Heights are above the table; other distances are from the vertical waist axis.
- Job: the turning link between waist and shoulder of a small robot arm; 1,200 a year, indoors.
- Waist reducer below: 76 mm output disc, face at 199.5 high, twelve M4 on a 57 circle. A cable liner with a 44 mm flange sits in its middle.
- A 12 mm stop pin, 69.5 out, 45° off forward toward the trunnion, reaches down to 188 and takes 9.4 kN sideways.
- Shoulder axis: 100 forward, 320 high. A 120 mm wide arm swings between the supports.
- One side: reducer, 86 body, 107 flange seated 75 off centre, ten M4 on a 97 circle into a 105 mm nut ring at 63.5.
- Other side: hollow trunnion, 56 pilot, seated 75 off centre, four M4 on a 66 circle; in line within 0.025.
- Shoulder motor: 60 square with its corners rounded to 78 across, 114 long, 109.6 from the shoulder axis, 39° down and back, adjustable ±2.
- Shoulder torque: 98 N m peak; 1,100 for an instant at its stop, through the nut ring.
- Side covers and a roof lid close it.

The motor has to lie across the link and the arm has to swing between two supports, so this is a hollow box with two cheeks. I cast it in A356 in a gravity die. One sand core forms the gap between the cheeks and the rooms, whose undercuts a steel die could not release. Free-standing, the lid's two side posts would be only 1 mm off the side walls over some 10 mm of height, too thin a gap for sand, so metal joins them to the walls up to the wall's top.

The cheeks stand 124 mm apart, 2 mm clear of the arm on each side, with webs 7 mm thick, thickened to 11.5 mm under the reducer's screws and 13 mm under the trunnion. The lower side walls are also 7 mm. Both shoulder seats are line bored, which is how they hold 0.025. The motor's window is milled to 67.5 × 64 mm, so the motor can slide 2 mm each way.

The roof is open, so a driver reaches the twelve waist screws from above. The stop pin sits 31 mm deep in a thick corner of the floor. With the force about 5 mm under the foot, its seat sees 9,400/(12 × 31) × (1 + 6 × 20.5/31) = 126 MPa at the mouth. At the shoulder's stop each of the ten screws takes 1,100/0.485 = 2,270 N, about 50 MPa in its hole.

The part in CadQuery (millimetres):

```python
"""Turret."""

import math
import cadquery as cq


class Holes:
    """Into the face; kind: drilled, flat, reamed, tapped (through) or blind (tapped)."""

    def __init__(self, face, points, d, depth, kind):
        self.face, self.points, self.d, self.depth, self.kind = face, points, d, depth, kind


class Bore:
    """Steps: diameter, depth, and whether it is a fit with a lead-in."""

    def __init__(self, face, steps):
        self.face, self.steps = face, steps


class Groove:
    """What one stroke of an end mill leaves."""

    def __init__(self, face, start, end, width, depth):
        self.face, self.start, self.end, self.width, self.depth = face, start, end, width, depth


FLAT = cq.Plane.named("XY")
SIDE = cq.Plane.named("XZ")


def facing(at, out, x=(1, 0, 0)):
    return cq.Plane(origin=at, xDir=x, normal=out)


def polar(r, angle):
    return r * math.cos(math.radians(angle)), r * math.sin(math.radians(angle))


def cheek(y, x=0, z=0, turn=0):
    """A frame on the plane y that looks away from the arm's middle, its x turned from +x toward +z."""
    c, s = polar(1, turn)
    return facing((x, y, z), (0, y, 0), (c, 0, s))


def above(z, x=0, y=0):
    return facing((x, y, z), (0, 0, 1))


def below(z, x=0, y=0):
    return facing((x, y, z), (0, 0, -1))


def ahead(x, y=0, z=0):
    return facing((x, y, z), (-1, 0, 0), (0, 0, 1))


def ring(pcd, count, start=0):
    return [polar(pcd / 2, start + 360 * k / count) for k in range(count)]


def pairs(*points):
    """Each point and its mirror image across x."""
    return [(x, way * y) for x, y in points for way in (1, -1)]


def along(*points):
    """An outline from its upper half, right to left, mirrored across x."""
    return [*points, *[(p[0], -p[1], *p[2:]) for p in points[::-1] if p[1]]]


SHOULDER_X, SHOULDER_Z = -100, 320
PITCH = {2.5: 0.45, 3: 0.5, 4: 0.7, 5: 0.8, 6: 1, 8: 1.25, 9: 0.5, 10: 1}  # M9 and M10 are fine threads
CLEAR = {2.5: 2.9, 3: 3.4, 4: 4.5, 5: 5.5, 6: 6.6}
LEAD_IN = 0.5
DRAFT = math.tan(math.radians(1.1))
PAST = 12  # a cored room runs this far out of its opening
MARK = 3  # each joint has a notch or a reamed hole on both its sides; at zero they are in line and take a gauge
REDUCER_J1 = dict(od=125, disc=76, out_pcd=57, out_count=12)
REDUCER_J2 = dict(od=107, pcd=97, count=12, body=86)


def output_points(unit):
    return ring(unit["out_pcd"], unit["out_count"], 180 / unit["out_count"])


STOP_HOLE = 11.97
COLUMN = 160
RING_TOP = 187
J1_STOP_RADIUS = 69.5
PEG_ANGLE = 45
STOP_GAP = 1
RING_MARK = Groove(FLAT, (-COLUMN / 2 - MARK, 0), (-REDUCER_J1["od"] / 2 - 1, 0), MARK, 1.5)
SEAM = 84
SEAT, RIM = 75, 4  # the level in a cheek on which drives and trunnions sit; the wall round it
TURRET_FOOT, TURRET_HALF, TURRET_GAP, TURRET_SLANT = 197, 63, 62, -39
TURRET_FLOOR, TURRET_ROOM, TURRET_POCKET = 206, 56, 69
TURRET_CHEEK = along((115, 0, 50), (102, 1.5, 50), (55, 68, -28), (0, 0, 58))  # circles along the cheek from J2; hollow ones are negative
TURRET_FRONT, TURRET_BACK = -66, 80
TURRET_PLAN = along((TURRET_BACK + 0.6, 0), (TURRET_BACK, 30), (57, 67), (TURRET_FRONT - 9, 67))
TURRET_CORNER = 7  # of its two upright edges in front
TURRET_GABLE = [(84, 252), (76.5, 252), (8, 298.5), (-8, 298.5), (-55, 274)]


def shoulder(y):
    return cheek(y, SHOULDER_X, SHOULDER_Z, TURRET_SLANT)


SHOULDER_SCREWS = pairs((0, REDUCER_J2["pcd"] / 2), (120, 43.5))
SHOULDER_TAPS = [Holes(shoulder(SEAM), SHOULDER_SCREWS[2:], 4, 9, "blind"), Holes(shoulder(-SEAM), SHOULDER_SCREWS, 4, 9, "blind")]
HARNESS_WINDOW = (72.5, 156, 32, 14)  # from J2: start, end; half width, corner
MOTOR_WINDOW = (76, 143.5, 32, 10)  # milled with J2's seat, at least 1 mm clear of the motor when that is slid 2 mm either way
TRUNNION = 56
TRUNNION_FLANGE = 75
TRUNNION_SCREWS = ring(66, 4, 45)
J1_LINER = (44, 28, 25, 74)
LINER_FLANGE = 2
J1_SEAT = Bore(below(TURRET_FOOT), [(REDUCER_J1["disc"], 2.5, True), (J1_LINER[0], 2.5 + LINER_FLANGE, True), (38, 12, False)])
LINER_PIN = (2, 6)  # it keys a liner's flange against the twist of the harness
J1_PIN_HOLE = Holes(J1_SEAT.face, [(J1_LINER[0] / 2, 0)], LINER_PIN[0], J1_SEAT.steps[0][1] + LINER_PIN[1], "reamed")
J1_OUT_HOLES = Holes(above(TURRET_FLOOR), output_points(REDUCER_J1), CLEAR[4], 7, "drilled")
J1_OUT_SEATS = Holes(above(TURRET_FLOOR + 2), J1_OUT_HOLES.points, 12, 2, "flat")
STOP_PIN_LENGTH, STOP_BOSS = 40, 24  # the boss is the metal round the pin
J1_STOP_HOLE = Holes(below(TURRET_FOOT, *polar(-J1_STOP_RADIUS, PEG_ANGLE)), [(0, 0)], STOP_HOLE, RING_TOP + STOP_GAP + STOP_PIN_LENGTH - TURRET_FOOT, "reamed")
TURRET_RECESS = Groove(below(TURRET_FOOT), (TURRET_FRONT - 3, -6), (TURRET_FRONT - 3, 6), 10, 33)
TURRET_MARK = Groove(below(TURRET_FOOT), (TURRET_FRONT - MARK, 0), RING_MARK.end, MARK, 8)
J2_BORE = Bore(shoulder(SEAM), [(REDUCER_J2["od"] + 0.6, SEAM - SEAT, False), (REDUCER_J2["body"], SEAM - TURRET_GAP, True)])
STOP_RING = 105
STOP_RING_FACES = (57, 63.5)
STOP_RING_AT, STOP_RING_SEAT = shoulder(STOP_RING_FACES[1]), STOP_RING + 1
J2_TAPS = Holes(STOP_RING_AT, [p for p in ring(REDUCER_J2["pcd"], REDUCER_J2["count"]) if abs(p[0]) > 1], 4, 8, "blind")  # the stop ring is the nut of the reducer's screws
J2_HOLES = Holes(shoulder(SEAT), J2_TAPS.points, CLEAR[4], SEAT - STOP_RING_FACES[1], "drilled")
J2_PLATE_TAPS = Holes(shoulder(SEAT), pairs((68, 28), (149, 8)), 4, 7.5, "blind")
J2_TRUNNION_BORE = Bore(shoulder(-SEAM), [(TRUNNION_FLANGE + 1.6, SEAM - SEAT, False), (TRUNNION, SEAM - TURRET_GAP, True)])
J2_TRUNNION_TAPS = Holes(shoulder(-SEAT), TRUNNION_SCREWS, 4, SEAT - TURRET_GAP, "tapped")
J1_CLIP_TAP = Holes(above(217, 32, -28), [(0, 0)], 4, 9, "blind")
TURRET_CLIP_TAP = Holes(shoulder(-SEAT), [(64, -14)], 4, 9, "blind")
TURRET_EARTH_TAP = Holes(shoulder(-SEAT), [(58, 22)], 4, 9, "blind")
BRACKET_TAPS = Holes(cheek(-TURRET_HALF), [(48, 213), (48, 253)], 4, TURRET_HALF - TURRET_ROOM + 0.5, "tapped")  # for the user's brackets
HUB = TURRET_CHEEK[3][2]
SHOULDER_MARK = Holes(ahead(SHOULDER_X - HUB - 0.5, 66, SHOULDER_Z), [(0, 0)], MARK, MARK, "reamed")
LID_TAPS = [Holes(above(291), pairs((24, 50)), 4, 9.5, "blind"), Holes(above(263), [(69, 0)], 4, 9.5, "blind")]


def wrap(work, circles, grow=0):
    """Draw the outline that runs anticlockwise round circles (x, y, r) and along their tangents."""
    rounds = [(cq.Vector(x, y), r + grow) for x, y, r in circles]
    lines = []
    for (a, ra), (b, rb) in zip(rounds, rounds[1:] + rounds[:1]):
        way, lean = (b - a).normalized(), (ra - rb) / (b - a).Length
        out = way * lean + cq.Vector(way.y, -way.x) * math.sqrt(1 - lean ** 2)
        lines.append((a + out * ra, b + out * rb))
    work = work.moveTo(lines[0][0].x, lines[0][0].y)
    for (_, b), (c, _) in zip(lines, lines[1:] + lines[:1]):
        work = work.lineTo(b.x, b.y).tangentArcPoint(c, relative=False)
    return work.close()


def corners(points, radius, grow=0):
    """The circles that round the corners of an anticlockwise polygon."""
    points, circles = [cq.Vector(*p) for p in points], []
    for a, b, c in zip(points[-1:] + points[:-1], points, points[1:] + points[:1]):
        u, v = (b - a).normalized(), (c - b).normalized()
        r = math.copysign(radius, u.cross(v).z)
        centre = b + cq.Vector(u.y + v.y, -u.x - v.x) * ((grow - r) / (1 + u.dot(v)))
        circles.append((centre.x, centre.y, r))
    return circles


def oblong(x0, x1, y0, y1, radius):
    return corners([(x0, y0), (x1, y0), (x1, y1), (x0, y1)], radius)


def lug(a, b, radius):
    return [(*a, radius), (*b, radius)]


def prism(face, circles, z0, z1, grow=0):
    return wrap(cq.Workplane(face).workplane(offset=z0), circles, grow).extrude(z1 - z0)


def rods(face, points, d, z0, z1):
    return cq.Workplane(face).workplane(offset=z0).pushPoints(points).circle(d / 2).extrude(z1 - z0)


def rod(face, d, z0, z1):
    return rods(face, [(0, 0)], d, z0, z1)


def drill(part, *patterns):
    for holes in patterns:
        part = part.cut(rods(holes.face, holes.points, holes.d, -holes.depth, 0))
        if holes.kind == "blind":
            part = part.cut(rods(holes.face, holes.points, holes.d - PITCH[holes.d], -holes.depth - 3 * PITCH[holes.d], 0))
    return part


def bore(part, *bores):
    for hole in bores:
        profile, top = [(0, 0)], 0
        for d, depth, fit in hole.steps:
            profile += [(d / 2 + LEAD_IN, -top), (d / 2, -top - LEAD_IN)] if fit else [(d / 2, -top)]
            profile.append((d / 2, -depth))
            top = depth
        profile.append((0, -top))
        section = cq.Plane(origin=hole.face.origin, xDir=hole.face.xDir, normal=hole.face.yDir * -1)
        part = part.cut(cq.Workplane(section).polyline(profile).close().revolve(360, (0, 0, 0), (0, 1, 0)))
    return part


def slot(part, *grooves):
    for groove in grooves:
        part = part.cut(prism(groove.face, lug(groove.start, groove.end, groove.width / 2), -groove.depth, 0))
    return part


def turret_skin():
    skin = (
        cq.Workplane(SIDE)
        .polyline([(TURRET_FRONT, TURRET_FOOT), (TURRET_GABLE[0][0], TURRET_FOOT), *TURRET_GABLE, (TURRET_FRONT, 228)])
        .close()
        .extrude(TURRET_HALF, both=True)
        .edges("|Z and <X")
        .fillet(TURRET_CORNER)
        .intersect(prism(FLAT, corners(TURRET_PLAN, 6), 0, SHOULDER_Z))
    )
    thickness = SEAM - TURRET_GAP
    for way in (1, -1):
        inner = wrap(cq.Workplane(shoulder(way * SEAM)).workplane(offset=-thickness), TURRET_CHEEK, thickness * DRAFT)
        skin = skin.union(wrap(inner.workplane(offset=thickness), TURRET_CHEEK).loft(ruled=True))
    return skin


def pad_size(taps):
    return max(12, taps.d + 6)


def turret_pocket(way):
    """The hollow of one cheek, round its pads."""
    pocket = prism(shoulder(way * SEAM), TURRET_CHEEK, TURRET_POCKET - SEAM, PAST, -RIM)
    pocket = pocket.faces("<Y" if way > 0 else ">Y").edges().fillet(3)
    taps = SHOULDER_TAPS[way < 0]
    for x, y in taps.points:
        pocket = pocket.cut(prism(taps.face, lug((x, y), (x, 1.2 * y), 5), -SEAM, 0))
    pocket = pocket.cut(rod(shoulder(way * SEAT), REDUCER_J2["od"] - 3 if way > 0 else TRUNNION_FLANGE, -SEAT, 0))
    for pads in [J2_PLATE_TAPS] if way > 0 else [TURRET_CLIP_TAP, TURRET_EARTH_TAP]:
        pocket = pocket.cut(rods(pads.face, pads.points, pad_size(pads), -SEAT, 0))
    if way > 0:
        pocket = pocket.cut(prism(shoulder(SEAT - 1), oblong(-60, 40, -60, 60, 5), -SEAT, 0))
    return pocket


def window(start, end, half, corner):
    return corners(along((end, half), (start, half)), corner)


def turret_room():
    floor = TURRET_FLOOR + 1.5
    side = [(TURRET_FRONT + 4.5, floor), (90, floor), (90, 310), (-42.4, 310), (TURRET_FRONT + 4.5, 229.5)]
    room = (
        prism(SIDE, corners(side, 4), -TURRET_ROOM, TURRET_ROOM)
        .faces("|Y")
        .edges()
        .fillet(3)
        .intersect(prism(FLAT, corners(TURRET_PLAN, 4, -5), 0, SHOULDER_Z))
    )
    for taps in LID_TAPS:
        for x, y in taps.points:
            room = room.cut(prism(taps.face, lug((x, y), (x + 12 * (y == 0), 1.25 * y), 5.5), -24, -1))  # joins post and wall up to the wall's top; sand can't form a slit there
    room = room.cut(prism(TURRET_RECESS.face, oblong(TURRET_FRONT, TURRET_FRONT + 6.5, -14, 14, 2), -TURRET_RECESS.depth - 4, 0))
    room = room.union(prism(SIDE, oblong(-44, 2, 270, 310, 3), -TURRET_GAP, TURRET_GAP))
    # windows for the motor and the harness
    windows = (
        prism(shoulder(TURRET_POCKET), window(*MOTOR_WINDOW), -TURRET_POCKET, 1, -2)
        .union(prism(shoulder(-TURRET_POCKET), window(*HARNESS_WINDOW), -TURRET_POCKET, 1))
        .intersect(prism(SIDE, corners(side, 4, 0.8), -SEAM, SEAM))
    )
    room = room.union(windows)
    room = room.cut(prism(J1_STOP_HOLE.face, oblong(-STOP_BOSS, STOP_BOSS / 2, -STOP_BOSS / 2, STOP_BOSS, 10), -J1_STOP_HOLE.depth, 0))
    room = room.cut(rod(J1_CLIP_TAP.face, 10, -12, 0))
    for way in (1, -1):
        room = room.union(turret_pocket(way))
    return room


turret = turret_skin().cut(turret_room())
for posts in LID_TAPS:
    turret = turret.union(rods(posts.face, posts.points, 10, -15, 0))
turret = bore(turret, J1_SEAT, J2_BORE, J2_TRUNNION_BORE)
turret = turret.cut(rod(STOP_RING_AT, STOP_RING_SEAT, -3, 0))
turret = turret.cut(prism(shoulder(TURRET_ROOM), window(*MOTOR_WINDOW), -4, SEAT - TURRET_ROOM))
turret = slot(turret, TURRET_RECESS, TURRET_MARK)
turret = drill(turret, J1_PIN_HOLE, J1_OUT_SEATS, J1_OUT_HOLES, J1_STOP_HOLE, *SHOULDER_TAPS, J2_HOLES, J2_PLATE_TAPS, J2_TRUNNION_TAPS, J1_CLIP_TAP)
turret = drill(turret, TURRET_CLIP_TAP, TURRET_EARTH_TAP, BRACKET_TAPS, *LID_TAPS, SHOULDER_MARK)

result = turret
```
